Design one sun gear that fits both stages of a planetary reducer, 300 a year.

Datum: the face of the planet carrier, in mm.
- Three planets of 30 teeth, module 1, 20° pressure angle, run on a circle of 48, from 0.2 to 14.2 above the face. The ring gear has 78 teeth.
- The face has a relief at least 22 across and 1 deep, and in it a pocket 6.5 in diameter. The pocket's floor, 6.5 below the face, limits the sun's end float and rubs now and then.
- The driving part ends 15.5 above the face. It has a bore of 12, at least 12.5 deep and chamfered 0.5 at its mouth, and a cross hole of 4, 4 in from its end.
- Worst torque is 12 N m, in the second stage, reversing.
- It is greased for life, so wear is not acceptable.

The circle of 48 mm and the planets' 30 teeth leave 18 teeth for the sun. At 12 N m, each of the three meshes carries 12 / 0.009 / 3 = 444 N. Over 13.7 mm of shared width, that is about 105 MPa at the tooth root. Surface wear matters more, so I choose 16MnCr5 and case-harden it.

The teeth are 15 mm long. Below them, a 6 mm nose stands in the pocket with about 0.25 mm free all round and 0.5 mm at its end; being hard, it can touch the floor. Above them, a 12 mm shank fits the driving bore. A 4 mm cross hole takes a pin, which carries about 1,000 N on each side.

Turning, hobbing and drilling are done soft, and the journals are ground after hardening. A 0.5 mm radius where shank meets teeth guards against quench cracks.

The model, in CadQuery:

```python
"""Sun gear. z = 0 is the tip of its nose, 6 mm below the carrier's face; z points to the driving part."""

import math
import cadquery as cq

MODULE = 1
SUN_TEETH = 18
BACKLASH = 0.06
CROSS_PIN_AT = 4
SUN = [(5.98, 5.8), (8, 6.5), (MODULE * (SUN_TEETH + 2), 21.5), (11.98, 33.5)]
EDGE = 0.3


def gear_outline(module, teeth, backlash, tip=1.0, root=1.25):
    """Each tooth as three-point arcs (root fillet, 20 degree involute, tip, and back down); the first lies on +x."""
    pitch = module * teeth / 2
    base, r_tip, r_root = pitch * math.cos(math.radians(20)), pitch + tip * module, pitch - root * module
    involute = lambda r: math.tan(a := math.acos(min(base / r, 1))) - a
    half = lambda r: (math.pi * module / 2 - backlash) / (2 * pitch) + involute(pitch) - involute(r)
    form = max(base, r_root + 0.35 * module)
    toe = min(half(form) + 0.3 * module / r_root, 0.95 * math.pi / teeth)
    flank = [
        (r_root, toe),
        (r_root + 0.28 * (form - r_root), half(form) + 0.35 * (toe - half(form))),
        *((r, half(r)) for r in (form, (form + r_tip) / 2, r_tip)),
    ]
    tooth = [*((r, -a) for r, a in flank), (r_tip, 0), *flank[::-1], (r_root, math.pi / teeth)]
    turns = [2 * math.pi * k / teeth for k in range(teeth)]
    return [(r * math.cos(a + turn), r * math.sin(a + turn)) for turn in turns for r, a in tooth]


def tooth_gaps(module, teeth, backlash, z, height):
    """What the hob takes from a blank."""
    points = gear_outline(module, teeth, backlash, tip=1.05)
    ring = [*points, points[0]]
    gaps = cq.Workplane("XY", origin=(0, 0, z)).circle(module * (teeth / 2 + 3)).moveTo(*ring[0])
    for k in range(0, len(points), 2):
        gaps = gaps.threePointArc(ring[k + 1], ring[k + 2])
    return gaps.close().extrude(height)


(nose, step), (collar, foot), (tip, top), (shank, end) = SUN

# r, z along the outside of the turned blank; free corners are chamfered
outline = [
    (0, 0),
    (nose / 2 - EDGE, 0),
    (nose / 2, EDGE),
    (nose / 2, step),
    (collar / 2 - EDGE, step),
    (collar / 2, step + EDGE),
    (collar / 2, foot),
    (tip / 2 - EDGE, foot),
    (tip / 2, foot + EDGE),
    (tip / 2, top - EDGE),
    (tip / 2 - EDGE, top),
    (shank / 2, top),
    (shank / 2, end - EDGE),
    (shank / 2 - EDGE, end),
    (0, end),
]
sun = cq.Workplane("XZ").polyline(outline).close().revolve(360, (0, 0, 0), (0, 1, 0))

# Rounds the corner between the journal and its shoulder, against cracks in the quench.
sun = (
    sun.edges("%CIRCLE")
    .filter(lambda e: abs(2 * e.radius() - shank) + abs(e.Center().z - top) < 0.01)
    .fillet(0.5)
)

sun = sun.cut(tooth_gaps(MODULE, SUN_TEETH, BACKLASH, foot, top - foot))

cross_pin = cq.Workplane("YZ", origin=(0, 0, top + CROSS_PIN_AT)).circle(4 / 2).extrude(15, both=True)
result = sun.cut(cross_pin)
```
